- Floor of a small hall-table drawer for keys and post.
- Datum: inner face of the drawer front, and the drawer's centre line.
- The two sides' inner faces are 353 mm apart. Sides and front have grooves 6.4 mm high and 5 mm deep, with their upper edges level.
- The drawer back stands on this piece. Its rear face is 233 mm behind the datum. It has a pilot hole in its underside, on the centre line, 224 mm behind the datum, for a 3.5 x 20 countersunk screw.
- The piece slides in from the rear once the box is glued.
- It carries 30 N. The surface on which the drawer runs is about 6 mm below it.
- Humidity from 30 to 65% over the year must neither jam it nor push the box apart.
- 48 a year.

A solid board this wide would swell by a few millimetres and push on the box. Plywood hardly moves, and 6 mm stock fits the 6.4 mm grooves even when a sheet comes slightly thick.

The panel is sawn to 362 x 237.5 mm. That is 1 mm less than the width between the groove floors and 0.5 mm short of the front groove's floor, so it slides home without forcing the joints. Its rear edge is flush with the back.

One countersunk hole, 9 mm from the rear edge, takes the screw from below. The grooves hold the other three edges, so no glue is needed and the panel can be replaced.

Treated as a strip between the sides, with a stiffness of 6,000 MPa, it sags about 1.1 mm with all 30 N along its middle. It stays well clear of the surface below.

The model, in CadQuery:

```python
"""Drawer bottom.

The origin is in the middle of its underside, and +y points to the rear; the inner face of the drawer front is at y = -114.25.
"""

import cadquery as cq

SPAN_X, SPAN_Y = 780, 228  # between the legs
LEG = 45
BOARD = 20  # thickness of aprons, rails, stretchers and drawer fronts
RAIL_SET = 3
DIVIDER_W = 22
SLACK = 1  # room for hidden ends and edges; this panel stands half of it clear of each groove's floor
GAP = 1
STROKE = 186
SIDE_T = 12
BACK_T = 18
BOTTOM_T = 6
GROOVE_D = 5
BUTTON_T = 6
HEAD_D = 7
CLEAR_D = 4
LEG_Y = (SPAN_Y + LEG) / 2
FRONT_Y = RAIL_SET - LEG_Y - LEG / 2
RUNNER_L = SPAN_Y - 2 * SLACK
RAIL_W = -FRONT_Y - RUNNER_L / 2
OPENING_W = (SPAN_X - DIVIDER_W) / 2
DRAWER_W = OPENING_W - 2 * GAP
BACK_L = DRAWER_W - 2 * SIDE_T
BACK_Y = RAIL_W + BUTTON_T + STROKE
BOTTOM_W, BOTTOM_L = BACK_L + 2 * GROOVE_D - SLACK, BACK_Y + BACK_T - BOARD + GROOVE_D - SLACK / 2
ON_FLOOR = (True, True, False)


def screw_hole(body):
    """A countersunk clearance hole at each current location."""
    return body.cskHole(CLEAR_D, HEAD_D, 90)


panel = cq.Workplane("XY").box(BOTTOM_W, BOTTOM_L, BOTTOM_T, centered=ON_FLOOR)
panel = screw_hole(panel.faces("<Z").workplane(origin=(0, (BOTTOM_L - BACK_T) / 2, 0)))

result = panel
```
